- Job: let an antenna tracker's column turn 190° each way from straight ahead, then stop it hard.
- Datum: pan axis; z from the top of the column's gear wheel.
- The part sits round the column's aluminium nose, 14 mm across, between z 0 and a fixed plate at z 2.6.
- A 3 mm pin stands on the column at radius 10.3. It points straight back when the column looks ahead.
- The housing has two stop faces, from z 0.4 up and from radius 17.4 out to a wall at 22. Each is parallel to a radius drawn 36° from straight ahead, 3 mm beyond it. The corner between face and wall has a radius of 3.2 mm.
- Fixed screw heads, 3.8 across, lie at radius 14.2, 60° either side of straight ahead, from z 0.6 up.
- Torque 0.4 N m from the drive; allow 2 N m for a hit at speed.
- 500 a year, greased.

Pin and housing alone would stop the column short of a full turn. A loose finger between them adds its own swing. With a finger 6 mm wide, the pin touches it 26° before its centre line, since sin 26° = 4.5 / 10.3. The column then turns 180 − 26 + 36 = 190°.

The width also makes the finger land flat on the housing's faces. It reaches to radius 21.5 with a round end, clear of the wall, and passes the screw heads by 0.9 mm.

The part is flat, so it is laser-cut from 2 mm phosphor bronze, which slides well on an aluminium nose and is tough under shock. At 2 N m the stop face pushes with 112 N, 8.5 mm beyond the pin. That bends the 6 x 2 mm finger with about 80 MPa.

The bore of 14.2 mm gives free running. The rim is 1.5 mm wide, with 1 mm fillets where the finger begins.

CAD program (CadQuery, mm):

```python
"""Stop ring. The column's pin takes the finger along until it lands on a stop face of the housing: a hard stop at 190 degrees each way."""

import cadquery as cq

HUB_NOSE_D = 14
STOP_RING_T, STOP_RING_D, STOP_RING_PLAY, STOP_FINGER_W, STOP_FINGER_R = 2, 17.2, 0.2, 6, 21.5

finger = (
    cq.Workplane("XY")
    .center(STOP_FINGER_R / 2, 0)
    .slot2D(STOP_FINGER_R, STOP_FINGER_W)
    .extrude(STOP_RING_T)
)

stop = (
    cq.Workplane("XY")
    .circle(STOP_RING_D / 2)
    .extrude(STOP_RING_T)
    .union(finger)
    .edges("|Z")
    .edges("<X")
    .fillet(1)
    .faces(">Z")
    .workplane(origin=(0, 0, 0))
    .hole(HUB_NOSE_D + STOP_RING_PLAY)
)

result = stop
```
